To short a current transformer before its meter is disconnected, two switch blades 8 mm apart swing forward together through 35° and must both run onto one conductor. From their common pivot axis, contact is made 27.5 mm up: each blade has two sprung cheeks 2.8 mm apart, whose front edge stands 2.5 mm behind the axis when closed, with 5.5 mm of air required, and 4.5 mm in front of it at 15° of swing, where contact must begin because the meter is left at 20°. The fold that joins the two cheeks reaches, when closed, 0.2 mm in front of the axis at its upper end, 21.8 mm up. A plastic head holds the conductor 14.3 mm in front of the axis, between 34.9 and 39.5 mm up; the current is 30 A continuous and 720 A for one second, in indoor cabinets of pollution degree 3, and 60,000 are needed a year, three per block.

Two tongues on one spine join the blades without a joint in the current path. The blades supply the spring, so the comb can be plain copper ETP, stamped from 2 mm strip and tinned.

Each tongue is 3.2 mm wide, so the cheeks grip it with 0.4 mm of interference. They slide on its cut edges, which are shaved smooth. The nose narrows to 1.4 mm over 1.3 mm of length, to enter the 2.8 mm gap.

The tongue's length is bounded both ways. Full width starts 4.5 mm in front of the axis, where the blade's edge stands at 15°. The tip is 3.2 mm in front, which leaves 3.2 + 2.5 = 5.7 mm of air to the closed cheeks. Their fold is a little nearer: it lies 3.2 - 0.2 = 3.0 mm behind the tip and 26.5 - 21.8 = 4.7 mm below the tongue's underside, so the air is √(3.0² + 4.7²) = 5.6 mm, still above the 5.5 mm required.

Tongues and spine each have 3.2 × 2 = 6.4 mm² of copper: 30 / 6.4 = 4.7 A/mm² continuous, and 720 / 6.4 = 113 A/mm² for the second, less than the 120 in a 6 mm² wire.

The tongues turn from upright to level on a 1.6 mm inside radius, and the gap between them runs on through the bend to the spine.

The model, in CadQuery:

```python
"""Shorting comb. The blades' pivot axis runs along x at y = 4, z = 4.5; the front is toward -y."""

import cadquery as cq

FRONT, REAR = -1, 1  # here only the two signs along x
SIDES = (FRONT, REAR)
PITCH = 8
BAR_T = 2
BAR_R = 1.6
TONGUE_W = 3.2
LEAD = 0.9
LEAD_L = 1.3
SHORT_Y = -10.3
SHORT_Z = 32
SHORT_TIP = 0.8
SHORT_SPINE = (40.1, 43.3)


def lead_in(part, x):
    """Tapers the tongue centred on x."""
    for side in SIDES:
        edge = x + side * TONGUE_W / 2
        corner = (
            cq.Workplane("XY", origin=(0, 0, SHORT_Z))
            .polyline([
                (edge, SHORT_TIP),
                (edge - side * LEAD, SHORT_TIP),
                (edge, SHORT_TIP - LEAD_L),
            ])
            .close()
            .extrude(BAR_T, both=True)
        )
        part = part.cut(corner)
    return part


outer_r = BAR_R + BAR_T

# Side view of the bent strip
comb = (
    cq.Workplane("YZ")
    .moveTo(SHORT_Y - BAR_T / 2, SHORT_SPINE[1])
    .lineTo(SHORT_Y - BAR_T / 2, SHORT_Z - BAR_T / 2 + outer_r)
    .tangentArcPoint((outer_r, -outer_r))
    .lineTo(SHORT_TIP, SHORT_Z - BAR_T / 2)
    .lineTo(SHORT_TIP, SHORT_Z + BAR_T / 2)
    .lineTo(SHORT_Y + BAR_T / 2 + BAR_R, SHORT_Z + BAR_T / 2)
    .tangentArcPoint((-BAR_R, BAR_R))
    .lineTo(SHORT_Y + BAR_T / 2, SHORT_SPINE[1])
    .close()
    .extrude((PITCH + TONGUE_W) / 2, both=True)
)

# Gap between the tongues, below the spine
comb = comb.cut(
    cq.Workplane("XY", origin=(0, 0, SHORT_SPINE[0] - 10))
    .box(PITCH - TONGUE_W, 30, 10, centered=(True, True, False))
)

for side in SIDES:
    comb = lead_in(comb, side * PITCH / 2)

result = comb
```
